Service staff pull this cover off the front of a microplate stacker by hand, downward and then forward. Taking x right from the centre, z up from the bench and depth forward from the front panel's face, the panel has four keyholes at x ±58, z 85 and 128, with eyes 8 mm below, for 4.2 x 13 tapping screws in 2 mm sleeves whose heads lie behind the 1.5 mm panel; a ball plunger of 6 to 12 N at x 0, z 153, has its face 0.3 mm forward and its ball 0.9 mm further. Neighbours are a corner cover from x 87.8, 17.5 mm deep with its top sloping back at 21 degrees from z 181, a left flank at x -117, a power button whose rim reaches z 55.5 while the cover may drop 9.5 mm, and a badge of 51 x 13.5 x 0.5 mm at x -77.5, z 160 (500 a year).

Bosses, a catch and a badge recess in one shallow shell call for an injection moulding. ABS takes the tapping screws; the walls are 3 mm with 1 degree of draft along the pull.

The shell runs from x -117 to 87 and is 17.2 mm deep, so its rim stays 0.3 mm off the panel and slides. Its lower edge is at z 67: dropped by 9.5 mm, it still clears the button's rim by 2 mm.

Four bosses end 0.5 mm in front of the panel. They are 8.4 mm across there and cored 13.5 mm deep, more than the 11 mm of screw that enters them.

A rib at x 0 has a hump for the ball. Its lower flank rises 1.3 mm in 1.3 mm and holds the cover up; the upper one takes 4.7 mm for the same rise, so the cover goes on more easily than it comes off.

A 78 mm finger recess in the top gives a grip, and the badge's recess is 0.5 mm deep with 0.3 mm of play all round.

CAD program (build123d, mm):

```python
"""Front cover. x counts from the centre and z from the bench; y counts to the rear from the cover's front face, so the panel's face is at y = 17.5."""

import math
from functools import cache
from build123d import *

SUB = Mode.SUBTRACT
UP, DOWN, RIGHT, LEFT, REAR, FRONT = (0, 0, 1), (0, 0, -1), (1, 0, 0), (-1, 0, 0), (0, 1, 0), (0, -1, 0)
BOTH = (-1, 1)
WASHER = {3: 0.5, 4: 0.8}
Y_ARM, Y_IN, Y_OUT = 89, 252, 383  # middle of the plate under the arm, in the input bay and in the output bay
X_READER = -220
SHEET, SIDE_T, HALF = 1.5, 3, 95  # panels, walls, half the width over the walls
Y_FRONT, Y_BACK = 17.5, 509
FLOOR_Z0, FLOOR_Z1, EDGE_Z = 26, 34, 30.5  # the floor, and the screws into its edges
FOOT_H = 12
FEET = [(x, y) for x in (-81, 81) for y in (40, 452)]
WALL = 3
DRAFT = 1
EDGE = 3.5
X_LEFT = -117
X_RIGHT = 120
X_SEAM = 87
Y_SEAM = 205
Y_COVER_END = 465
Z_HEM = 67
Z_BROW = 181
Z_TOP = 222
SLOPE = 21
RISE = math.tan(math.radians(SLOPE))
BADGE, BADGE_AT = (51, 13.5, 0.5), (-77.5, 160)
BOSS_WALL = 2.5
BOSS_HOLE = 3.4
STUDS = [(x, z) for x in (-58, 58) for z in (85, 128)]
STUD_L = 2
DETENT_Z = 153
DOCK_T = 2
DOCK_RISE = 5
DOCK_WASHER = (16, 1.2)
CUP_X = -188
CUP_Y = (24, 348)
DECK_LEDGE = 164.5
BAY_L = 138
BAY_W = 115
Z_HOUSING = DECK_LEDGE + SHEET
PAWL_WEB = 138.5
PAWL_SETTER = (87, 9.5)  # the set screw that stops the shut pawl, and so sets its tip to a gauge
PULL_SOLENOID_HOLES = 15  # between the two holes, along x
SOLENOID_STROKE, SOLENOID_EYE, LINK_PIN = 1.7, 23.3, 2  # the part of the stroke that is used; the cross hole, drawn in
SOLENOID_Z = PAWL_WEB + LINK_PIN / 2 - SOLENOID_EYE - SOLENOID_STROKE
MAG_T = 2
BORE_L = 128.8
MAG_Z0 = 188
MAG_X = BORE_L / 2 + MAG_T
FOOT_X = (46, 64)
FOOT_Y = 53.5
BAR_X = BAY_L / 2 - 0.2
BAR_Y = BAY_W / 2 - 0.25
CROSSBAR = (72, 184.5)
HOOK_PIVOT = (51.5, 162.5)
HANDLE_Z = 471
PIVOT_L = 4
RAIL_X = -46
RAIL_Y = 236
RAIL_H = 24
BLOCK_HOLES = (19, 15)
OVERRUN = 2
SHUTTLE_Z0, SHUTTLE_Z1, SHUTTLE_HALF, Y_SCREW_Z = FLOOR_Z1 + RAIL_H, FLOOR_Z1 + RAIL_H + 5, 33, 82
Y_STOPS = (Y_ARM - OVERRUN - SHUTTLE_HALF, Y_OUT + OVERRUN + SHUTTLE_HALF)
NUT_BLOCK = 24
LIFT_ROD_Y = 31
LIFT = 53.5
NEST_Z0 = 119
NEST_Z1 = 125
NUT_FLANGE = 3.5
NEMA17 = 15.5
RAM_Z0 = SHUTTLE_Z1 + 0.3 + NUT_FLANGE
LIFT_STOP_Z, STOP_WASHER = NEST_Z0 - 26, (12, 1)  # the shoulders under the lift's bushes, and what meets them
NEST_SINK, HEAD_SINK = (8.5, 2.5), (6.5, 1.8)  # counterbores: the guide rods float on their screws until these are tightened
BEAM_T = 6
END_T = 8
BEAM_Y = (27, 151)
ARM_X = (-266, 80)
ARM_RODS, X_SCREW, X_STOPS = [(41, 181), (140, 176)], (131.5, 196), (X_READER - 3, 3)
SLAB_X = (33, 63)
HEAD_Z0 = 150
ROOF_Z = (174, 179)
DROP_X = 48
DROP_Y = 96
DROP_RODS = (74, 118)
GRIP_Z = 161
GRIP_WALL = (103, 109)
JAW_IN = 27
JAW_FLAG = (-26.5, 165)
LINK_L = 20
LINK_T = 2
STANDOFF = 10
CHAIN_X = 28.5
BRACKET_Y = 72
TRAY_X = -92
TRAY_Y = (44, 52)
TRAY_Z = (194, 200)
CLIP_LEGS = 2.4
CLIP_GRIP = CLIP_LEGS + WASHER[4]
BOARD_Z = 40
BOARD_T = 1.6
BOARD_HOLES = [(44, 285), (85, 285), (86, 372), (86, 408), (44, 485), (86, 485)]


def at(point, way=UP, x=None):
    """A place whose z axis points along way."""
    return Plane(point, x_dir=x, z_dir=way).location


def pair(x, y, z, way=UP):
    """Four places, mirrored in x and y."""
    return [at((i * x, j * y, z), way) for i in BOTH for j in BOTH]


def flange_of_motor(place, half=NEMA17):
    return [place * p for p in pair(half, half, 0)]


HERE, SHUTTLE, CARRIAGE = [Pos()], Pos(0, Y_IN), Pos(X_READER, 0)
BAYS = [Pos(0, Y_IN), Pos(0, Y_OUT)]
SIDES = [bay * Rot(Z=turn) for bay in BAYS for turn in (0, 180)]  # right then left, or rear then front, of each bay
JAWS = [CARRIAGE * Pos(0, Y_ARM) * Rot(Z=turn) for turn in (0, 180)]
CUPS = [Pos(CUP_X, y, DOCK_T) for y in CUP_Y]
Y_MOTOR = at((RAIL_X, Y_STOPS[1] + SIDE_T, Y_SCREW_Z), FRONT)
X_MOTOR = at((ARM_X[0] - END_T, *X_SCREW), RIGHT)
DETENT = at((0, Y_FRONT - 0.3, DETENT_Z), FRONT)
FLOOR_END, SHUTTLE_END = at((CHAIN_X, 220, FLOOR_Z1), UP, FRONT), at((CHAIN_X, -19, SHUTTLE_Z1), UP, FRONT)
TRAY_END, CARRIAGE_END = (at((x, y, sum(TRAY_Z) / 2), REAR, RIGHT) for x, y in ((TRAY_X + 12, TRAY_Y[1]), (0, BRACKET_Y + STANDOFF)))
CHAIN_ENDS = [FLOOR_END, SHUTTLE * SHUTTLE_END, TRAY_END, CARRIAGE * CARRIAGE_END]
SCREWS = {
    "Foot screw": ("ISO4762 M5x25", [at((x, y, FOOT_H - 3.4), DOWN) for x, y in FEET], HERE),
    "Wall screw": ("ISO7380 M4x10", [at((HALF, y, EDGE_Z), RIGHT) for y in (70, 190, 310, 470)] + [at((-HALF, 430, EDGE_Z), LEFT)], HERE),
    "Angle screw": ("ISO7380 M4x12", [at((-HALF - DOCK_T, y, EDGE_Z), LEFT) for y in (70, 190, 310)], HERE),
    "Dock screw": ("ISO4762 M4x8", [at((-110, y, 2 * DOCK_T + DOCK_RISE + DOCK_WASHER[1])) for y in (40, 330)], HERE),
    "Cup screw": ("ISO10642 M3x8", [at((i * 16.5, -i * 16.5, -DOCK_T), DOWN) for i in BOTH], CUPS),
    "Rail screw": ("ISO4762 M4x16", [at((RAIL_X, RAIL_Y - 150 + 60 * i, FLOOR_Z1 + 9.7)) for i in range(6)], HERE),
    "Bracket screw": ("ISO4762 M4x10", [at((RAIL_X + i * 11, y, FLOOR_Z1 + SIDE_T)) for y in (Y_STOPS[0] - 20, Y_STOPS[1] + 20) for i in BOTH], HERE),
    "Shuttle motor screw": ("ISO4762 M3x6", flange_of_motor(Y_MOTOR * Pos(Z=SIDE_T)), HERE),
    "Board screw": ("ISO4762 M3x12", [at((x, y, BOARD_Z + BOARD_T)) for x, y in BOARD_HOLES], HERE),
    "Shield screw": ("ISO7380 M4x8", [at((CHAIN_X, y, FLOOR_Z1 + SHEET)) for y in (305, 470)], HERE),
    "Solenoid screw": ("ISO7380 M3x5", [at((HALF + WASHER[3], 0, SOLENOID_Z + i * PULL_SOLENOID_HOLES / 2), RIGHT) for i in BOTH], SIDES),
    "Deck screw": ("ISO7380 M4x10", [at((i * HALF, y, 159.5), (i, 0, 0)) for i in BOTH for y in (185, 318, 440)], HERE),
    "Pawl block screw": ("ISO4762 M3x16", [at((87, i * 15, DECK_LEDGE)) for i in BOTH], SIDES),
    "Pawl set screw": ("ISO4026 M3x16", [at((*PAWL_SETTER, PAWL_WEB + 16))], SIDES),
    "Beam screw": ("ISO7380 M3x10", [at((i * HALF, y, z), (i, 0, 0)) for y in (24, 154) for i in BOTH for z in (128, 152)], HERE),
    "End plate screw": ("ISO10642 M3x12", [at((x, y, z), way) for y, way in ((BEAM_Y[0] - BEAM_T, FRONT), (BEAM_Y[1] + BEAM_T, REAR))
                                           for x in (ARM_X[0] - END_T / 2, ARM_X[1] + END_T / 2) for z in (168, 186)], HERE),
    "Arm rod screw": ("ISO10642 M4x16", [at((x, y, z), way) for x, way in ((ARM_X[0] - END_T, LEFT), (ARM_X[1] + END_T, RIGHT)) for y, z in ARM_RODS[x > 0:]], HERE),
    "Arm rod setting screw": ("ISO7380 M4x16", [at((ARM_X[1] + END_T, *ARM_RODS[0]), RIGHT)], HERE),  # floats in its hole, so that the rods are set parallel
    "Arm motor screw": ("ISO4762 M3x12", flange_of_motor(X_MOTOR * Pos(Z=END_T)), HERE),
    "Stop screw": ("ISO4762 M4x5", [at((x, BEAM_Y[1], 185), FRONT) for x in (X_STOPS[0] + SLAB_X[0] - 3.5, X_STOPS[1] + SLAB_X[1] + 3.5)], HERE),  # beside the lead screw
    "Panel screw": ("ISO7380 M4x8", [at((x, y, FLOOR_Z0 - SHEET), DOWN) for x, y in ((-15, 32), (45, 32), (80, 95), (80, 165), (80, 215), (80, 290))], HERE),
    "Housing top screw": ("ISO7380 M3x8", [at((i * 40, 452, Z_HOUSING)) for i in BOTH], HERE),
    "Housing rear screw": ("ISO7380 M4x8", [at((i * 60, Y_BACK, EDGE_Z), REAR) for i in BOTH], HERE),
    "Socket panel screw": ("ISO7380 M3x6", [at((X_RIGHT, 500, z), RIGHT) for z in (36.5, 156)], HERE),
    "Front panel screw": ("ISO7380 M4x10", [at((i * 78, Y_FRONT, 133), FRONT) for i in BOTH], HERE),
    "Front cover screw": ("TAPPING 4.2x13", [at((x, Y_FRONT + SHEET, z), REAR) for x, z in STUDS], HERE),
    "Side cover screw": ("ISO7380 M4x10", [at((HALF + WALL, y, z), RIGHT, way) for y, way in ((Y_SEAM - 11, REAR), (Y_COVER_END + 11, FRONT)) for z in (95, 135)], HERE),
    "Corner cover screw": ("ISO7380 M4x10", [at((HALF + WALL, y, Z_HEM - 10), RIGHT, UP) for y in (50, 170)], HERE),
    "Corner top screw": ("ISO4762 M4x14", [at((ARM_X[1], 92, 209), LEFT)], HERE),
    "Left cover screw": ("ISO4762 M4x10", [at((-HALF - WALL, y, 115), LEFT) for y in (180, 340, 445)], HERE),
    "Shuttle screw": ("ISO4762 M5x12", [Pos(RAIL_X) * p for p in pair(*BLOCK_HOLES, SHUTTLE_Z1)], [SHUTTLE]),
    "Nut block screw": ("ISO10642 M4x12", [at((RAIL_X, i * 6, SHUTTLE_Z0), DOWN) for i in BOTH], [SHUTTLE]),
    "Shuttle nut screw": ("ISO4762 M3x10", [at((RAIL_X + i * 8, -NUT_BLOCK / 2 - NUT_FLANGE, Y_SCREW_Z), FRONT) for i in BOTH], [SHUTTLE]),
    "Lift motor screw": ("ISO10642 M3x8", pair(NEMA17, NEMA17, SHUTTLE_Z1), [SHUTTLE]),
    "Guide screw": ("ISO4762 M4x12", pair(10.5, 39, SHUTTLE_Z0, DOWN), [SHUTTLE]),
    "Lift nut screw": ("ISO7380 M3x10", [at((0, i * 8, RAM_Z0 - NUT_FLANGE), DOWN) for i in BOTH], [SHUTTLE]),
    "Ram screw": ("ISO10642 M3x16", [at((i * 8.8, 0, NEST_Z1)) for i in BOTH], [SHUTTLE]),
    "Nest screw": ("ISO7380 M4x12", [at((0, i * LIFT_ROD_Y, NEST_Z1 - NEST_SINK[1])) for i in BOTH], [SHUTTLE]),
    "Lift stop screw": ("ISO7380 M4x8", [at((0, i * LIFT_ROD_Y, LIFT_STOP_Z - LIFT - STOP_WASHER[1]), DOWN) for i in BOTH], [SHUTTLE]),
    "Arm nut screw": ("ISO4762 M3x10", [at((SLAB_X[0] - NUT_FLANGE, X_SCREW[0], X_SCREW[1] + i * 8), LEFT) for i in BOTH], [CARRIAGE]),
    "Drop motor screw": ("ISO4762 M2.5x8", flange_of_motor(Pos(DROP_X, DROP_Y, ROOF_Z[1]), 11.5), [CARRIAGE]),
    "Cable bracket screw": ("ISO7380 M3x8", [at((SLAB_X[0] - SHEET, 58, z), LEFT) for z in (178.5, 186.5)], [CARRIAGE]),
    "Carriage clip screw": ("ISO7380 M4x8", [at((-44, BRACKET_Y, 199), FRONT, RIGHT)], [CARRIAGE]),
    "Wall clip screw": ("ISO7380 M4x10", [at((HALF, 120, 135), RIGHT, FRONT)], HERE),
    "Floor clip screw": ("ISO7380 M4x8", [at((55, y, FLOOR_Z1 + CLIP_GRIP), UP, RIGHT) for y in (250, 170)], HERE),
    "Chain screw": ("ISO10642 M3x8", [at((i * LINK_L / 4, 0, LINK_T)) for i in BOTH], CHAIN_ENDS),
    "Tray screw": ("ISO4762 M3x16", [at((ARM_X[1] + END_T, y, sum(TRAY_Z) / 2), RIGHT) for y in (60, 105)], HERE),
    "Drop rod screw": ("ISO7380 M3x8", [at((DROP_X, y, HEAD_Z0 + HEAD_SINK[1]), DOWN) for y in DROP_RODS], [CARRIAGE]),
    "Flag screw": ("ISO4762 M3x6", [at((JAW_FLAG[0], JAW_IN, JAW_FLAG[1]), FRONT)], JAWS[:1]),
    "Grip motor screw": ("ISO4762 M2x8", flange_of_motor(at((0, GRIP_WALL[1], GRIP_Z), REAR), 8), [CARRIAGE]),
    "Channel screw": ("ISO4762 M3x8", [at((x, j * FOOT_Y, MAG_Z0 + MAG_T)) for x in FOOT_X for j in BOTH], SIDES),
    "Crossbar screw": ("ISO4762 M3x16", [at((i * CROSSBAR[0], BAR_Y, CROSSBAR[1]), REAR) for i in BOTH], SIDES),
    "Hook screw": ("ISO4026 M4x5", [at((i * (BAR_X - 0.5), *HOOK_PIVOT), (i, 0, 0)) for i in BOTH], SIDES),
    "Handle screw": ("ISO7380 M4x6", [at((MAG_X + PIVOT_L, 0, HANDLE_Z), RIGHT)], SIDES),
}


def prism(plane, points, start, end, radius=0):
    """A third number in a point is that corner's own radius."""
    with BuildPart() as solid:
        with BuildSketch(plane.offset(start)) as outline:
            Polygon(*[p[:2] for p in points], align=None)
            for u, v, *own in points:
                if own or radius:
                    fillet(outline.vertices().sort_by_distance((u, v, 0))[0], *own or [radius])
        extrude(amount=end - start, dir=plane.z_dir)
    return solid.part


XZ = Plane((0, 0, 0), x_dir=RIGHT, z_dir=FRONT)  # offsets count toward the front


def bosses(name, seat, root, hole=BOSS_HOLE):
    """Cored bosses for these screws, from the wall at root to the face that they seat on; both count from under the head."""
    with BuildPart() as posts:
        with Locations(*[p * Pos(Z=-seat) for p in SCREWS[name][1]]):
            Cone(hole / 2 + BOSS_WALL + 0.3, hole / 2 + BOSS_WALL, root - seat + 0.5, align=(Align.CENTER, Align.CENTER, Align.MAX))
            Cone(hole / 2 - 0.2, hole / 2, root - seat - 0.5, align=(Align.CENTER, Align.CENTER, Align.MAX), mode=SUB)
    return posts.part


def front_shape(inset):
    rim, notch = Y_FRONT - 0.3, Z_BROW + 1.5 - inset
    with BuildPart() as solid:
        with BuildSketch(XZ.offset(-rim)):
            with Locations(((X_LEFT + X_SEAM) / 2, (Z_HEM + Z_TOP) / 2)):
                Rectangle(X_SEAM - X_LEFT - 2 * inset, Z_TOP - Z_HEM - 2 * inset)
        extrude(amount=rim - inset, taper=DRAFT)
        split(bisect_by=Plane((0, 0, Z_BROW), z_dir=(0, RISE, -1)).offset(inset))
        fillet([e for e in solid.edges() if e.center().Y < rim - 0.1], max(EDGE - inset, 1))
        with BuildSketch(XZ):  # finger notch
            with Locations((-2, notch + 10)):
                Rectangle(78 + 2 * inset, 20)
        extrude(amount=-rim, taper=DRAFT, mode=SUB)
    return solid.part


@cache
def front_cover_body():
    with BuildPart() as body:
        add(front_shape(0))
        with BuildSketch(XZ), Locations(BADGE_AT):
            RectangleRounded(BADGE[0] + 0.6, BADGE[1] + 0.6, 1.3)
        extrude(amount=-BADGE[2], mode=SUB)
    return body.part


def detent_rib():
    """Its hump lies on the ball: steep below, to hold the cover up, and gentle above, to let it on."""
    crest, rise, z = DETENT.position.Y - 0.2, 1.3, DETENT_Z
    hump = [(0, z - 5), (crest - rise, z - 5), (crest - rise, z), (crest, z + rise), (crest, z + rise + 1), (crest - rise, z + 7), (crest - rise, z + 9), (0, z + 9)]
    with BuildPart() as rib:
        with BuildSketch(XZ.offset(-WALL)), Locations((0, z + 2)):
            Rectangle(2.4, 12)
        extrude(amount=-crest, taper=DRAFT)
        add(prism(Plane.YZ, hump, -WALL, WALL), mode=Mode.INTERSECT)
    return rib.part


with BuildPart() as cover:
    add(front_cover_body())
    add(front_shape(WALL), mode=SUB)
    add(bosses("Front cover screw", STUD_L, Y_FRONT + SHEET - WALL))
    add(detent_rib())

result = cover.part
```
